This is the thumb-side blade of a pair of kitchen scissors, 50,000 a year. Take the pivot as origin, x towards the handles, and z = 0 as the plane where the blades slide. It turns on a 7.92 mm post, under a 16 mm washer. Closed, the other blade's edge runs from (-13.5, -10.5) to (-102.6, -0.3), and that blade bows 0.4 mm past z = 0 at its tip; the edges must press together wherever they cross and have passed each other when shut.

Behind the pivot it stiffens a moulded plastic loop. The loop's neck spans x = 22 to 41 at y = 20. Its straight bar starts at y = 2, and the thumb's opening begins at y = 16, falling to y = 12 at x = 105. The moulder must be able to grip the blade well out along the bar. A 300 N squeeze acts 90 mm out, and a stop bears at x = 92.5. It meets wet food and bone, and should be black.

The edge has to be hard and the whole blade springy, so I choose 420 stainless, blanked from 3 mm strip, bowed while soft, hardened, ground, blackened and honed. At this volume a blanking die pays.

One arc of 13.7 m radius starts 10 mm behind the pivot and stands 0.4 mm past the sliding plane at the tip, so the two blades spring each other aside at the crossing. The edge ends at y = 0.7, about 1 mm past the other one. Its bevel is 4 mm wide at 36 degrees, with a 0.4 mm honed strip at 45.

The pivot hole is 8 mm, for 0.08 mm of play, and is ground after hardening.

The tang runs under the stop to x = 97. At its root it is 7.9 mm wide, and 300 N × 48 mm gives about 460 MPa, with a 9 mm sweep to ease the corner. A lug at x = 68 to 77 gives the mould its grip, and plastic flows through a 4 mm hole in the neck.

CAD program (CadQuery, mm):

```python
"""Thumb blade."""

import math
import cadquery as cq

BLADE_T = 3
BEVEL_ANGLE = 36
HONE_ANGLE, HONE_W = 45, 0.4  # the bright line along the edge
HEEL_X, HEEL_R = -13.5, 0.5  # here the wheel swings off the edge
EDGE_RUN = 100  # from the heel on past the tip
BOW, RIDE, REACH = 0.4, 10, 105  # each blade is one arc, from the ride behind the pivot to BOW past the shear plane at the tip
BOW_R = (REACH**2 - RIDE**2) / (2 * BOW)
PIVOT_D = 8
ANCHOR_D = 4  # the ABS flows through the tangs
THUMB_ANCHORS = [(27.5, 15)]
THUMB_BLADE = [(-9, 9.2, 0), (-101.6, 0.7, 0.3), (-REACH, -4, 0.5), (-74.5, -10, 30), (7, -13.5, 12)]
TANG_END = [(30.5, 4, 3), (36, 3.3, 20), (97, 3.3, 1.6), (97, 8, 1.6)]  # under the stop
TANG_LUG = [(77, 11, 1.6), (75.5, 14.1, 1.6), (69.5, 14.1, 1.6), (68, 11.4, 1.6)]  # the mould grips it, then the loop's soft lining is moulded over it
TANG_ROOT = [(34, 11.2, 9), (32.5, 27.5, 2)]  # a wide sweep where the bending is greatest
THUMB_NECK = [(15.3, 10.5, 15)]
THUMB_OUTLINE = THUMB_BLADE + TANG_END + TANG_LUG + TANG_ROOT + THUMB_NECK


def tan(degrees):
    return math.tan(math.radians(degrees))


def rounded(corners):
    """A sketch from corners (x, y, radius)."""
    points = [(x, y) for x, y, _ in corners]
    sketch = cq.Sketch().polygon(points + points[:1])
    for x, y, radius in corners:
        if radius:
            sketch.reset().vertices(cq.selectors.NearestToPointSelector((x, y, 0))).fillet(radius)
    return sketch.reset()


def inner_face(x):
    """How far the bowed inner face lies short of the shear plane at x; toward the tip it stands past it."""
    return (RIDE**2 - x**2) / (2 * BOW_R)


def edge_of(outline):
    """The heel of a cutting edge, the way to the tip, and the way into the blade."""
    (x0, y0, _), (x1, y1, _) = outline[:2]
    heel = cq.Vector(HEEL_X, y0 + (y1 - y0) * (HEEL_X - x0) / (x1 - x0), inner_face(HEEL_X))
    way = (cq.Vector(x1, y1, inner_face(x1)) - heel).normalized()
    return heel, way, cq.Vector(0, 0, 1).cross(way).normalized()


def bevel(outline):
    """What the wheel takes off the outer face: bevel and honed edge, with a round run-out at the heel."""
    heel, way, inward = edge_of(outline)
    hone_z, top, past = HONE_W * tan(HONE_ANGLE), BLADE_T + 1, 0.1
    plane = cq.Plane(origin=heel, xDir=inward, normal=way)
    section = [
        (-past, -past * tan(HONE_ANGLE)),
        (HONE_W, hone_z),
        (HONE_W + (top - hone_z) / tan(BEVEL_ANGLE), top),
        (-past, top),
    ]
    ground = cq.Workplane(plane).polyline(section).close().extrude(EDGE_RUN)
    run_out = cq.Workplane(plane).polyline(section).close().revolve(90, (-HEEL_R, 0), (-HEEL_R, 1))
    return ground.union(run_out)


def blade(outline, anchors):
    """Drawn free. Where the edges cross, each blade springs the other aside, so they press together there with 7 to 17 N."""
    tip, end = -REACH - 1, max(x for x, _, _ in outline) + 1
    side_view = (  # straight tang and ride, bowed blade
        cq.Workplane("XZ")
        .moveTo(tip, inner_face(tip))
        .threePointArc((0, inner_face(0)), (RIDE, 0))
        .lineTo(end, 0)
        .lineTo(end, BLADE_T)
        .lineTo(RIDE, BLADE_T)
        .threePointArc((0, BLADE_T + inner_face(0)), (tip, BLADE_T + inner_face(tip)))
        .close()
        .extrude(REACH, both=True)
    )
    face = (
        rounded(outline)
        .circle(PIVOT_D / 2, mode="s")  # pivot hole
        .reset()
        .push(anchors)
        .circle(ANCHOR_D / 2, mode="s")
        .reset()
    )
    plan = cq.Workplane("XY").placeSketch(face).extrude(2 * BLADE_T, both=True)
    return side_view.intersect(plan).cut(bevel(outline))


result = blade(THUMB_OUTLINE, THUMB_ANCHORS)
```
